- A generator's junction box stands on two steel legs, one each side of the alternator's rear end. This part ties the legs together, so that they don't lean sideways.
- Datum: the top of the skid's crossmember, midway between the legs.
- Legs: 3 thick channels, 510 and 656 high, with webs 580 apart inside. Their rear flanges lie in one plane and reach from 290 to 340 off the middle. The bend at each foot ends 6 up.
- Each foot has two M10 bolts in one row parallel to the shaft, so it resists sideways lean poorly.
- Alternator's end bracket: 544 across, its axis 360 up. For a bearing change it is drawn straight back between the legs, past this part, while box and cables stay.
- Box: about 60 kg by estimate. At 3 g downward on the lorry the legs carry 60 x 9.81 x 3 = 1.8 kN.
- Indoors of a ventilated outdoor housing, -20 °C and damp at worst.
- Yearly need: 1,200.

The legs need a stiff tie just where the end bracket has to pass. A straight bar would have to stay below it and would hold only the feet. I use one flat plate with a knee up each leg and a round hollow between.

The plate is 680 x 280, so it covers both rear flanges to their outer edges. It starts 10 up, clear of the bend at the foot, and can be welded to each leg over 280 of height.

The hollow has a radius of 290 about the shaft's axis. The bracket's radius is 272, which leaves 18 all along the hollow, the same as between the legs. Under the hollow, 360 - 290 - 10 = 60 of depth remains.

The knees stop at 290. There they reach only about 9 inside the legs' webs, and further up that would shrink to nothing.

S235, 3 thick like the legs, welds readily to them. The outline is laser cut, with outer corners of 10 radius and no folds, and powder coated after welding.

The part in build123d (millimetres):

```python
"""Leg brace."""

from build123d import *

X = Vector(1, 0, 0)
CUT = Mode.SUBTRACT
SKID_H = 200
BRACKET_T = 3
MOUNT_H = 60
SHAFT_H = 300
AXIS_Z = SKID_H + MOUNT_H + SHAFT_H
RING_D = 544
LEG_FLANGE = 50
BRACE_Z = (10, 290)
LEG_Y = RING_D / 2 + 18


def about(size, middle=0):
    return middle - size / 2, middle + size / 2


def block(xs, ys, zs, mode=Mode.ADD, r=0, along=None):
    """A box between limits, with all edges, or those along an axis, rounded."""
    low, high = (Vector(*map(end, (xs, ys, zs))) for end in (min, max))
    box = Solid.make_box(*(high - low), Plane(low))
    add(box.fillet(r, box.edges().filter_by(along) if along else box.edges()) if r else box, mode=mode)


def barrel(xs, d, mode=Mode.ADD, y=0, z=0, r=0):
    """A cylinder along x, with its rims rounded by r."""
    body = Solid.make_cylinder(d / 2, abs(xs[1] - xs[0]), Plane((min(xs), y, z), z_dir=X))
    add(body.fillet(r, body.edges().filter_by(GeomType.CIRCLE)) if r else body, mode=mode)


with BuildPart() as part:
    block((0, BRACKET_T), about(2 * (LEG_Y + LEG_FLANGE)), BRACE_Z, r=10, along=Axis.X)
    barrel((0, BRACKET_T), 2 * LEG_Y, CUT, z=AXIS_Z - SKID_H)

result = part.part
```
